A 96 g quadcopter has two rotors that turn clockwise seen from above, each with two of these blades. They are the first thing to hit the furniture.

- Pivot: a 2.4 mm pin, 6.5 mm from the rotor's axis. The blade swings freely, over 90° each way, and is thrown straight by spin.
- Space for its root: 2.2 mm between hub and cap, which both reach 4.3 mm out from the pin, and a hub block of 2.5 mm radius on the rotor's axis.
- Rotor diameter at most 120 mm.
- Lift: 0.24 N per rotor in hover at about 6,700 rpm, up to 0.45 N on a full charge.
- Balance matters, so blades must come out alike.
- Make 1,200,000 a year.

Polypropylene bends and springs back where a stiffer plastic would snap, and moulding makes the blades alike. The tip lies 48 mm from the pin, so the rotor is 109 mm across.

Pitch is 58 mm a turn: at 6,700 rpm that is 6.5 m/s, about twice the 3.2 m/s at which the air must pass through the disc in hover. The chord is widest, about 15.5 mm, near the root and falls to about 7 mm at the tip. The section is a cambered aerofoil, 1.2 mm thick at the root and 0.9 mm at the tip. Its edges keep lands of 0.35 and 0.5 mm, where the mould parts.

The root is a flat disc 2.0 mm thick, with 0.1 mm free on each side. Its 3.7 mm radius clears the hub's block by 0.3 mm, so it can swing. The 2.6 mm bore is loose on the pin. The twist starts 5 mm out, and a tapering tongue carries the disc into the blade.

CAD program (CadQuery, mm):

```python
"""Blade A."""

import math
import cadquery as cq

PIN_X = 6.5
PIN_D = 2.4
PIN_PLAY = 0.2
BLADE_ROOT_R = 3.7
BLADE_ROOT_T = 2
TONGUE = (8.2, 2.3)
BLADE_PLAN = [(1.2, -3.2, 0), (10.5, -7.3, 7), (48, -3.9, 1.4), (48, 3.4, 1.4), (9.8, 6.9, 7), (1.2, 3.2, 0)]
BLADE_PITCH = 58
BLADE_TWIST_X = (5, 12)
BLADE_T, BLADE_CAMBER, BLADE_DROP = (1.2, 0.9), 0.017, 1.0  # greatest thickness at root and tip
AEROFOIL = [(0, 0), (0.02, 0.4), (0.08, 0.72), (0.18, 0.93), (0.3, 1), (0.55, 0.88), (0.8, 0.6), (0.93, 0.36), (1, 0)]  # share of the chord from the nose, share of the thickness
BLADE_LANDS = (0.35, 0.5)  # at the nose and at the trailing edge, where the mould parts
FAR = 150


def sin(degrees):
    return math.sin(math.radians(degrees))


def cos(degrees):
    return math.cos(math.radians(degrees))


def polar(radius, degrees, centre=(0, 0)):
    return centre[0] + radius * cos(degrees), centre[1] + radius * sin(degrees)


def blade_height(x, y):
    """The twisted, cambered mean surface, at x from the blade's pin."""
    t = min(max((x - BLADE_TWIST_X[0]) / (BLADE_TWIST_X[1] - BLADE_TWIST_X[0]), 0), 1)
    blend, out = t * t * (3 - 2 * t), min(max(x / BLADE_PLAN[2][0], 0), 1)
    return blend * (y * BLADE_PITCH / (2 * math.pi * (max(x, 0) + PIN_X)) - BLADE_CAMBER * y * y - BLADE_DROP * (1 - out / 2))


def blade_line(x, half):
    return cq.Edge.makeSpline([cq.Vector(x, y, blade_height(x, y)) for y in (-half, 0, half)], parameters=[0, 1, 2])


def blade_section(x, tail, nose):
    """The aerofoil at x, between the y of its two edges."""
    thick, faces = BLADE_T[0] + (BLADE_T[1] - BLADE_T[0]) * x / BLADE_PLAN[2][0], []
    upright = math.hypot(1, blade_height(x, 0.5) - blade_height(x, -0.5))  # thicknesses count square to the chord
    for side in (1, -1):
        lands = [BLADE_LANDS[along > 0.3] for along, _ in AEROFOIL]
        spots = [(nose + (tail - nose) * along, side * upright * (land + (thick - land) * share) / 2) for (along, share), land in zip(AEROFOIL, lands)]
        faces.append(cq.Edge.makeSpline([cq.Vector(x, y, blade_height(x, y) + z) for y, z in spots], parameters=[math.sqrt(along) for along, _ in AEROFOIL]))
    top, bottom = faces
    return cq.Wire.assembleEdges([
        top,
        cq.Edge.makeLine(top.endPoint(), bottom.endPoint()),
        bottom,
        cq.Edge.makeLine(bottom.startPoint(), top.startPoint()),
    ])


def under_blade(first, last, half, depth):
    """All that lies under the blade's mean surface."""
    sections = []
    for x in range(first, last + 1, 2):
        line = blade_line(x, half)
        below = cq.Wire.makePolygon([line.endPoint(), cq.Vector(x, half, -depth), cq.Vector(x, -half, -depth), line.startPoint()])
        sections.append(cq.Wire.assembleEdges([line, *below.Edges()]))
    return cq.Solid.makeLoft(sections)


def make_tongue():
    """A belt round the root and the tongue's end, down to the blade's mean surface."""
    radius, (reach, end) = BLADE_ROOT_R - 0.1, TONGUE
    lean = math.degrees(math.acos((radius - end) / reach))
    return (
        cq.Workplane("XY", origin=(0, 0, -4))
        .moveTo(*polar(radius, lean))
        .threePointArc((-radius, 0), polar(radius, -lean))
        .lineTo(*polar(end, -lean, (reach, 0)))
        .threePointArc((reach + end, 0), polar(end, lean, (reach, 0)))
        .close()
        .extrude(4 + BLADE_ROOT_T / 2)
        .cut(under_blade(-6, 14, 6, 6))
    )


def make_blade_b():
    """Turns anticlockwise; its origin lies on its pin."""
    plan = cq.Workplane("XY").polyline([p[:2] for p in BLADE_PLAN]).close().extrude(1)
    for x, y, radius in BLADE_PLAN:
        if radius:
            plan = plan.edges(cq.selectors.NearestToPointSelector((x, y, 0.5))).fillet(radius)

    root, (tip, _, corner) = BLADE_PLAN[0][0], BLADE_PLAN[2]
    span = [root + (tip - corner - root) * k / 30 for k in range(31)]
    rounding = [tip - corner + corner * sin(angle) for angle in range(0, 81, 16)]
    lofts = []
    for stations in (span, rounding):
        sections = []
        for x in stations:
            strip = cq.Workplane("XY", origin=(x, 0, 0)).box(0.001, 2 * FAR, 1, centered=(False, True, False))
            chord = plan.intersect(strip).val().BoundingBox()
            sections.append(blade_section(x, chord.ymin, chord.ymax))
        lofts.append(cq.Solid.makeLoft(sections))

    return (
        cq.Workplane(obj=lofts[0])
        .union(lofts[1])
        .union(make_tongue())
        .union(cq.Workplane("XY").circle(BLADE_ROOT_R).extrude(BLADE_ROOT_T / 2, both=True))
        .cut(cq.Workplane("XY").circle((PIN_D + PIN_PLAY) / 2).extrude(BLADE_ROOT_T, both=True))
    )


piece = make_blade_b()

result = piece.mirror("XZ")
```
